Facing for the front right of a smart trash can's card collar. It covers the card there and gives the green lamp a surface to be glued to.

- Collar: outside radius 135 mm, from 281 to 345 mm above the table. Angles count from the front centreline to the right.
- Lamp: at 20 degrees, 327 mm high. Its base is 11 mm across, and two legs at 2.54 mm pitch pass a 4.5 mm hole in the collar.
- Label, stuck on afterwards: 66 × 42 mm, centred on the front at 313 mm height, 0.5 mm thick, corners of 5 mm radius. It must stay fully visible and lie flat.
- Cover at least from 10 to 29 degrees.
- Load: the lamp's 1 g. Indoors.
- One a year.

A single piece of 0.5 mm cloth tape, cut by knife and pressed round the collar, covers the card and takes glue. It spans 9 to 30 degrees, about 50 mm, and the collar's full 64 mm of height.

The label's right edge lies at 14 degrees, inside that span. Tape under it would lift its edge, so I cut a notch for it with about 0.2 mm of seam. Both are 0.5 mm thick and end flush. The notch has square corners and the label round ones, so a small corner of card shows at each; that is easier than cutting a matching curve by hand.

The lamp's hole is 4.5 mm, the same as the one in the collar. The legs need about 3.1 mm, and the 11 mm base covers the hole and keeps a ring of tape to be glued to.

The model, in FreeCAD:

```python
"""Lamp tape. z is the height above the table; x points outward through the tape's middle, 19.5 degrees to the right of the front. LAMP_TAPE_AZ counts the front as -90 degrees."""

import math
import FreeCAD as App
import Part
from FreeCAD import Vector

TAPE = 0.5
SEAM = 0.2
COLLAR_R, COLLAR_TOP, BAND_Z = 135, 345, 281
LED_SPREAD = 20
LED_Z = 327
LED_HOLE = 4.5
LABEL_W = 66
LABEL_H = 42
LABEL_Z = 313
LAMP_TAPE_AZ = (-81, -60)


def sin(angle):
    return math.sin(math.radians(angle))


def cos(angle):
    return math.cos(math.radians(angle))


def polar(r, azimuth, z=0):
    return Vector(r * cos(azimuth), r * sin(azimuth), z)


LABEL_SPAN = math.degrees(LABEL_W / COLLAR_R)


def curled(r, t, span, z0, z1, middle=0):
    """A strip curled about Z to the outside radius r, over span degrees."""
    base, axis = Vector(0, 0, z0), Vector(0, 0, 1)
    outside = Part.makeCylinder(r, z1 - z0, base, axis, span)
    inside = Part.makeCylinder(r - t, z1 - z0, base, axis)
    return outside.cut(inside).rotated(Vector(0, 0, 0), axis, middle - span / 2)


LAMP_TAPE_SPAN, LAMP_TAPE_MIDDLE = LAMP_TAPE_AZ[1] - LAMP_TAPE_AZ[0], sum(LAMP_TAPE_AZ) / 2

tape = curled(COLLAR_R + TAPE, TAPE, LAMP_TAPE_SPAN, BAND_Z, COLLAR_TOP)
tape = tape.cut(curled(COLLAR_R + 2, 4, LABEL_SPAN + 0.2, LABEL_Z - LABEL_H / 2 - SEAM, LABEL_Z + LABEL_H / 2 + SEAM, -90 - LAMP_TAPE_MIDDLE))
tape = tape.cut(Part.makeCylinder(LED_HOLE / 2, 2 * COLLAR_R, Vector(0, 0, LED_Z), polar(1, LED_SPREAD - 90 - LAMP_TAPE_MIDDLE)))

result = tape.removeSplitter()
Part.show(result)
```
